Design the left front arm of a heavy-lift quadcopter, which carries one motor. Measure from the motor's axis, inward along the arm. The motor is held by four M4 screws from below on a 30 mm circle, at 45° to the arm, and needs an 11 mm relief on its axis for the rotor's end screw. Two body plates grip the arm's upper and lower faces from 206 mm inward, with M4 bolts on its centreline at 220 and 256 mm. The aircraft's midline crosses the centreline at 271 mm, 10° off square, and the right arm ends there too. Three motor wires lie on the upper face under a channel 13 mm wide. The motor lifts with up to 51 N and twists with 1.1 N m. Every gram shortens the flight. The yearly need is 400.

Bending from 51 N at the tip decides this part, and stiffness more than strength. A flat bar of 7075-T6, 24 × 9 mm, is milled from plate and pocketed from below. A 1.2 mm skin stays on top as a flat bed for the wires.

Five cells widen toward the tip as the moment falls, so the side walls go from 7 mm near the body to about 3 mm. The ribs between them slant left and right to take twist. The arm stays solid round the bolts, with one more pocket between them. There the stress is highest, about 58 MPa if the bolts alone carry the moment, far below yield. The tip rises by about 2.3 mm if the plates hold the arm rigidly from their edge, and by about 3 mm if the bolts alone hold it.

The end widens to 38 mm round the motor screws. The root is mitred 0.1 mm short of the midline, so that the two arms never push each other apart.

The model, in CadQuery:

```python
"""Front arm. X runs outward from the motor's axis, so distances inward are negative; Z runs up from the lower face."""

from math import cos, radians, sin, sqrt
import cadquery as cq

FRONT_MOTOR = (267, -174.5)
FRONT_SWEEP = -10
ARM_T = 9
M4_CLEAR = 4.3
ARM_W, ROOT_GAP = 24, 0.1
ARM_PAD = [(-34, -ARM_W / 2), (-12, -19), (10, -19), (17, -13), (20, -2), (28, 8), (28, 15), (14, 19), (-12, 19), (-34, ARM_W / 2)]
FRONT_BOLTS = (-256, -220)
MOTOR_PCD, SHAFT_RELIEF_D = 30, 11  # motor mount: four M4 on a 30 mm circle
SKIN, POCKET_R, ARM_RIB = 1.2, 2.5, 2.2
FRONT_CELLS = (-202, 5)
CELLS_END = -31
CELL_HALF = (5, 9.2)
PAD_POCKET = [(-29, 10), (-15.5, 14.5), (-15.5, 6), (-6, 6), (-6, 16.5), (6, 16.5), (6, 6), (15.5, 6)]
CLAMP_POCKET_W, BOLT_LAND = 15, 6
SIDES = (1, -1)


def both_sides(points):
    return [(side * x, y) for x, y in points for side in SIDES]


def square(pitch, y=0):
    return both_sides([(pitch / 2, y - pitch / 2), (pitch / 2, y + pitch / 2)])


def rounded(points, radius):
    return cq.Sketch().polygon([*points, points[0]]).vertices().fillet(radius).reset()


MOTOR_HOLES = square(MOTOR_PCD / sqrt(2))


def arm_cells(start, count):
    """Pockets that widen toward the tip, between ribs that slant left and right and take the twist."""
    half = lambda s: CELL_HALF[0] + (CELL_HALF[1] - CELL_HALF[0]) * (s - start) / (CELLS_END - start)

    def rib(k, face):
        s, slant = start + (CELLS_END - start) * k / count, (-1) ** k * (0 < k < count)
        ends = [(s + side * slant * half(s) + face * abs(slant) * ARM_RIB / 2, side) for side in SIDES]
        return [(x, side * half(x)) for x, side in ends]

    return [rib(k, 1) + rib(k + 1, -1)[::-1] for k in range(count)]


def between_bolts(bolts, width):
    near, far = bolts[0] + BOLT_LAND, bolts[1] - BOLT_LAND
    return [(near, -width / 2), (far, -width / 2), (far, width / 2), (near, width / 2)]


def hollows(outlines, depth):
    sketches = [rounded(points, POCKET_R) for points in outlines]
    return cq.Workplane("XY").placeSketch(*sketches).extrude(depth)


motor = FRONT_MOTOR
sweep = FRONT_SWEEP
bolts = FRONT_BOLTS
horn = -1
pockets = arm_cells(*FRONT_CELLS)

root = lambda across: (ROOT_GAP - motor[0] + across * sin(radians(sweep))) / cos(radians(sweep))
outline = [(root(ARM_W / 2), ARM_W / 2), (root(-ARM_W / 2), -ARM_W / 2)] + [(x, horn * y) for x, y in ARM_PAD[::horn]]
pad = PAD_POCKET + [(x, -y) for x, y in reversed(PAD_POCKET)]

result = (
    cq.Workplane("XY")
    .placeSketch(rounded(outline, 3))
    .extrude(ARM_T)
    .pushPoints([*MOTOR_HOLES, *[(s, 0) for s in bolts]])
    .circle(M4_CLEAR / 2)
    .cutBlind(ARM_T)
    .pushPoints([(0, 0)])
    .circle(SHAFT_RELIEF_D / 2)
    .cutBlind(ARM_T)
    .cut(hollows([*pockets, pad, between_bolts(bolts, CLAMP_POCKET_W)], ARM_T - SKIN))
)
```
